Sixteen transistors on the battery side of an inverter are screwed to one earthed aluminium heat sink. Their metal backs are live, so each needs an insulator that still lets its heat through. Design this insulator; the datum is the screw's axis.

- Transistor: TO-247, 16 mm wide. Its body reaches from 6 mm behind the screw to 15 mm in front.
- The leads leave at the front, above the sink, and turn up away from it. The furthest ends 23.8 mm from the screw.
- One M3 screw passes through transistor and insulator into the sink.
- Transistors stand in rows of four, 25.4 mm apart.
- A film on the sink, 0.5 mm thick, gives edges to lay the insulators against: 28.2 mm in front of the last two screws of a row, and 12.6 mm beside the last one.
- Battery voltage 60 V at most; 9 W lost in each transistor.
- Thermal paste is used on both faces.
- Output: 800,000 a year.

The pad must insulate 60 V and pass 9 W. Alumina does both, even at 1 mm thick. With about 24 W/mK over the 326 mm² under the transistor, the drop is 9 × 0.001 / (24 × 0.000326) = 1.2 K. Silicone rubber of the same thickness, at 1.5 W/mK, would cost 18 K.

The pad is 25 × 37 mm, larger than the transistor, because current can creep over its surface to the sink. It stands out 4.5 mm on each side of the body and 3 mm behind it. In front it runs under the leads and ends 28 mm from the screw, 4.2 mm past the furthest one. At 25 mm wide, neighbours in a row keep 0.4 mm between them, and the front edge stops 0.2 mm short of the locating film.

A 3.4 mm hole lets the M3 screw through. At 60 V the short path to the screw is acceptable.

Pads are punched from cast ceramic tape and then fired. This suits a thin, flat part in such numbers.

CAD program (FreeCAD, mm):

```python
"""Insulating pad."""

import FreeCAD as App
import Part
from FreeCAD import Vector

CLEAR = {3: 3.4, 4: 4.5, 5: 5.5, 6: 6.6, 8: 9, 10: 11}
PAD = (-12.5, 12.5, -9, 28)
PAD_T = 1


def panel(span, thickness, radius=0):
    left, right, bottom, top = span
    plate = Part.makeBox(right - left, top - bottom, thickness, Vector(left, bottom, 0))
    if radius:
        corners = [e for e in plate.Edges if e.BoundBox.ZLength > thickness / 2]
        plate = plate.makeFillet(radius, corners)
    return plate


pad = panel(PAD, PAD_T, 1)
hole = Part.makeCylinder(CLEAR[3] / 2, PAD_T + 2, Vector(0, 0, -1))

result = pad.cut(hole)
Part.show(result)
```
